Please design the front console of a benchtop glue dispenser, 200 a year. Measure back from the console's front face and up from the bench.

The front bulkhead's face is 39 mm back. It is 15 mm thick, its top is 127.5 mm up, and it has openings behind the controls. The deck starts at 54 mm, 130 mm up. The floor's underside is at 16 mm. Flat end sheets, 776 mm apart, carry the console on M3 screws.

A standing operator uses four 19 mm buttons, a 22 mm stop switch and a keypad (bezel 122 x 44, body 100 x 28, studs 112 apart). Low down go a 28 x 22 mains rocker, which stands out 7 mm and must not be knocked, and a nine-pin D-sub socket with screws 25 mm apart. Allow for an M4 earth stud. Silicone drips and solvent are normal.

The section is the same over all 776 mm, so I extrude it in 6063-T6 with 2.5 mm walls and then mill the openings. Four round bosses in the section take M3 threads 8 mm deep at each end, so no brackets are needed.

A standing operator reads a sloping face best. A 45° slope from 92 to 130 mm high is 38 × √2 = 53.7 mm long. Less its rounded edges it takes the 44 mm keypad bezel with 3.6 mm of flat on each side. Keypad, buttons and stop share its centre line, the keypad at the left.

Below 52 mm the front steps back 12 mm. The rocker stands out 7 mm there, so it stays 5 mm behind the front face.

The top lip runs back over the bulkhead to 53.6 mm, just short of the deck. The bottom flange ends 0.5 mm before the bulkhead and has the 4.5 mm earth hole.

The part in FreeCAD (millimetres):

```python
"""Nose."""

import math
import FreeCAD as App
import Part
from FreeCAD import Vector

RIGHT = Vector(1, 0, 0)
FRONT = Vector(0, -1, 0)
UP = Vector(0, 0, 1)
SIDES = (-1, 1)
PITCH = {3: 0.5, 4: 0.7, 5: 0.8, 6: 1, 8: 1.25}
CLEAR = {3: 3.4, 4: 4.5, 5: 5.5, 6: 6.6, 8: 9}
DRILL_POINT = 118
BASE_W = 780
FRONT_Y = -370
DECK_Z = 130
DECK_L, DECK_Y = 660, 14  # length and middle of the deck's extrusions
FOOT_H = 16
SEAM = 0.8
BULKHEAD_T = 15
CHEEK_T = 2
NOSE_T = 2.5
NOSE_L = BASE_W - 2 * CHEEK_T
BULKHEAD_Y = [DECK_Y + s * (DECK_L + BULKHEAD_T) / 2 for s in SIDES]
KNEE_Z, STEP_Z, STEP_IN = 92, 52, 12
SLOPE = DECK_Z - KNEE_Z  # the fascia lies at 45 degrees
NOSE_PORTS = [(34.5, 121.5), (4.5, 90), (4.5, 57), (16.5, 20)]  # behind the front face, above the bench
KEYPAD_X, KEYPAD_STUD, BUTTON_X, BUTTON_PITCH = -247, 56, 141, 46.5
BUTTONS = [BUTTON_X + k * BUTTON_PITCH for k in (0, 1, 2, 4)]
STOP_X = BUTTON_X + 3 * BUTTON_PITCH
SOCKET_X, ROCKER_X, PLINTH_Z, JACK_X = -306, 280, 35.5, 12.5
NOSE_EARTH = (200, 29, FOOT_H + NOSE_T)


def frame(origin, x_dir, z_dir):
    return App.Placement(origin, App.Rotation(x_dir, z_dir.cross(x_dir), z_dir, "ZXY"))


def about(middle, size):
    return middle - size / 2, middle + size / 2


def rect(a, b):
    return [(a[0], b[0]), (a[1], b[0]), (a[1], b[1]), (a[0], b[1])]


def outline(points, radius=0):
    """A face through the corners; a third number is that corner's own radius."""
    corners = [Vector(p[0], p[1], 0) for p in points]
    stops = []
    for i, p in enumerate(points):
        corner = corners[i]
        r = p[2] if len(p) > 2 else radius
        if r:
            u = (corners[i - 1] - corner).normalize()
            v = (corners[(i + 1) % len(corners)] - corner).normalize()
            half = u.getAngle(v) / 2
            reach = r / math.tan(half)
            middle = corner + (u + v).normalize() * (r / math.sin(half) - r)
            stops.append((corner + u * reach, middle, corner + v * reach))
        else:
            stops.append((corner,))
    edges = []
    for i, stop in enumerate(stops):
        edges.append(Part.LineSegment(stops[i - 1][-1], stop[0]).toShape())
        if len(stop) == 3:
            edges.append(Part.Arc(*stop).toShape())
    return Part.Face(Part.Wire(edges))


def pad(face):
    """Extrudes a (y, z) profile over the length of the nose."""
    place = frame(Vector(-NOSE_L / 2, 0, 0), Vector(0, 1, 0), RIGHT)
    return face.extrude(UP * NOSE_L).transformed(place.toMatrix())


def round_hole(d, x):
    return Part.makeCylinder(d / 2, 2 * NOSE_T, Vector(x, 0, -2 * NOSE_T))


def window(x, width, height, radius):
    face = outline(rect(about(x, width), about(0, height)), radius)
    return face.extrude(UP * -2 * NOSE_T)


def tap(m, depth, point, way):
    """A blind thread, drilled two pitches deeper."""
    core = round(m - PITCH[m], 1)
    bottom = -depth - 2 * PITCH[m]
    tip = bottom - core / 2 / math.tan(math.radians(DRILL_POINT / 2))
    profile = [(0, 0), (m / 2, 0), (m / 2, -depth), (core / 2, -depth), (core / 2, bottom), (0, tip), (0, 0)]
    face = Part.Face(Part.makePolygon([Vector(r, 0, z) for r, z in profile]))
    solid = face.revolve(Vector(0, 0, 0), UP, 360)
    return solid.transformed(App.Placement(point, App.Rotation(UP, way)).toMatrix())


def nose_outline():
    lip = DECK_Y - DECK_L / 2 - FRONT_Y - SEAM / 2
    return outline([(lip, DECK_Z), (SLOPE, DECK_Z, 3), (0, KNEE_Z, 3), (0, STEP_Z, 1.5),
                    (STEP_IN, STEP_Z, 0.5), (STEP_IN, FOOT_H, 1.5), (lip, FOOT_H)])


def nose_body():
    t, mitre = NOSE_T, NOSE_T * math.tan(math.pi / 8)
    bulkhead = BULKHEAD_Y[0] - BULKHEAD_T / 2 - FRONT_Y - 0.5
    inside = outline([(60, DECK_Z - t), (SLOPE + mitre, DECK_Z - t), (t, KNEE_Z - mitre), (t, STEP_Z + t),
                      (STEP_IN + t, STEP_Z + t, 2), (STEP_IN + t, FOOT_H + t),
                      (bulkhead, FOOT_H + t), (bulkhead, 0), (60, 0)])
    ports = [Part.makeCylinder(3.4, NOSE_L, Vector(-NOSE_L / 2, y, z), RIGHT) for y, z in NOSE_PORTS]
    return pad(nose_outline()).cut(pad(inside)).multiFuse(ports).removeSplitter()


FASCIA = frame(Vector(0, SLOPE / 2, KNEE_Z + SLOPE / 2), RIGHT, Vector(0, -1, 1).normalize())  # on the nose
PLINTH = frame(Vector(0, STEP_IN, PLINTH_Z), RIGHT, FRONT)

nose = nose_body()

fascia_holes = [round_hole(19.2, x) for x in BUTTONS]
fascia_holes.append(round_hole(22.3, STOP_X))  # IEC 60947-5-1, 22 mm
fascia_holes.append(window(KEYPAD_X, 100.6, 28.6, 2.5))
fascia_holes += [round_hole(CLEAR[3], KEYPAD_X + s * KEYPAD_STUD) for s in SIDES]
nose = nose.cut([hole.transformed(FASCIA.toMatrix()) for hole in fascia_holes])

plinth_holes = [
    window(ROCKER_X, 28.2, 22.2, 2.2),  # KCD4 rocker
    window(SOCKET_X, 19.6, 11.4, 2.5),  # DE-9, mounted from behind
]
plinth_holes += [round_hole(3.1, SOCKET_X + s * JACK_X) for s in SIDES]
nose = nose.cut([hole.transformed(PLINTH.toMatrix()) for hole in plinth_holes])

nose = nose.cut(Part.makeCylinder(CLEAR[4] / 2, NOSE_T, Vector(*NOSE_EARTH), UP * -1))
nose = nose.cut([tap(3, 8, Vector(s * NOSE_L / 2, y, z), RIGHT * s) for s in SIDES for y, z in NOSE_PORTS])

result = nose
Part.show(result)
```
